Behind the insulated door of an incubator we want a clear inner door, so that users can look in without losing the atmosphere. Design the pane. Datum is its centre, x right, z up.

- Chamber seal: a soft lip behind the pane, on a line of 564 x 604 mm with 72 mm corners. It pushes with about 50 N in all.
- Bonded to the front: two hinge leaves, x = 266 to 300, z = 120 to 172 and -172 to -120; a latch plate, x = -300 to -232, z = ±28.
- Access flap: 213 x 128 mm, corners 21.5 mm, centred at z = -138. Its seal needs a 3.5 mm gap all round.
- Flap hinge: two M4 screws at x = 125, z = -120 and -156.
- Sampling plug for a 10 mm hole at z = 25.

Room ends at x = -307 and 301, and z = ±330. The pane is 5 mm thick at the flap and plug.

It sees 37 °C, humidity, ethanol, and 180 °C when sterilising. The maker has no toughening furnace. 1,500 a year.

Clear and fit for 180 °C means glass; polycarbonate softens below that. I use 5 mm soda-lime sheet, cut, drilled and ground, then toughened. Plain glass bears only some 40 K between its middle and its edge, and a user who opens the insulated door at 180 °C lets in air about 160 K colder. Slow heating can't prevent that, and a plain pane would fall in sharp shards. Toughened glass bears some 200 K, and if it does break, it crumbles into small, blunt pieces. As the maker has no furnace for it, a glass processor toughens the pane after grinding; nothing can be cut or drilled afterwards. The holes suit this, as they are at least as wide as the glass is thick and lie over twice that from any edge.

The outline is 600 x 640 mm with 90 mm corners. That overlaps the seal's line by an even 18 mm and backs the hinge leaves and latch plate right to their edges.

The window is 220 x 135 mm, the flap plus its gap. Its 25 mm corners are cored with a 50 mm diamond drill, and they avoid the sharp notches where cracks start. Some 114 mm of glass remains below it.

At mid-span, a vertical cut through window and plug hole leaves 495 mm of glass. With the seal's 50 N taken as spread over a 600 mm span, the stress is 50 x 600 / 8 / (495 x 5² / 6) = 1.8 MPa, which is low even for plain glass.

The hinge holes are 5 mm, so M4 screws needn't touch the glass, and lie 12.5 mm from the window's edge.

The part in FreeCAD (millimetres):

```python
"""Glass door, laid flat: x is right, y is up (the brief's z), and the back face lies on z = 0.

ROOM_Z, PORT_Z and FLAP_Z are heights above the floor; the pane's centre is at ROOM_Z.
"""

import FreeCAD as App
import Part
from FreeCAD import Vector

ROOM_Z = 495
GLASS_W = 600
GLASS_H = 640
GLASS_R = 90
GLASS_T = 5  # toughened after all cutting, drilling and grinding
PORT_D, PORT_Z = 10, 520
FLAP_W = 220
FLAP_H = 135
FLAP_R = 25
FLAP_Z = 357
FLAP_AXIS = (114, -17.5)
FLAP_BOLT = (11, 18)


def drill(shape, places, d, depth=10):
    holes = [Part.makeCylinder(d / 2, depth, Vector(x, y, -depth / 2)) for x, y in places]
    return shape.cut(holes)


def outline(length, width, r, at=(0, 0)):
    corner = Vector(at[0] - length / 2, at[1] - width / 2, 0)
    plate = Part.makeBox(length, width, GLASS_T, corner)
    upright = [e for e in plate.Edges if abs(e.Vertexes[0].Z - e.Vertexes[1].Z) > 1e-6]
    return plate.makeFillet(r, upright)


FLAP_BOLTS = [(FLAP_AXIS[0] + FLAP_BOLT[0], FLAP_Z + i * FLAP_BOLT[1]) for i in (-1, 1)]

part = outline(GLASS_W, GLASS_H, GLASS_R)
part = part.cut(outline(FLAP_W, FLAP_H, FLAP_R, (0, FLAP_Z - ROOM_Z)))
part = drill(part, [(0, PORT_Z - ROOM_Z)], PORT_D, 20)
part = drill(part, [(x, z - ROOM_Z) for x, z in FLAP_BOLTS], 5, 20)

result = part
Part.show(result)
```
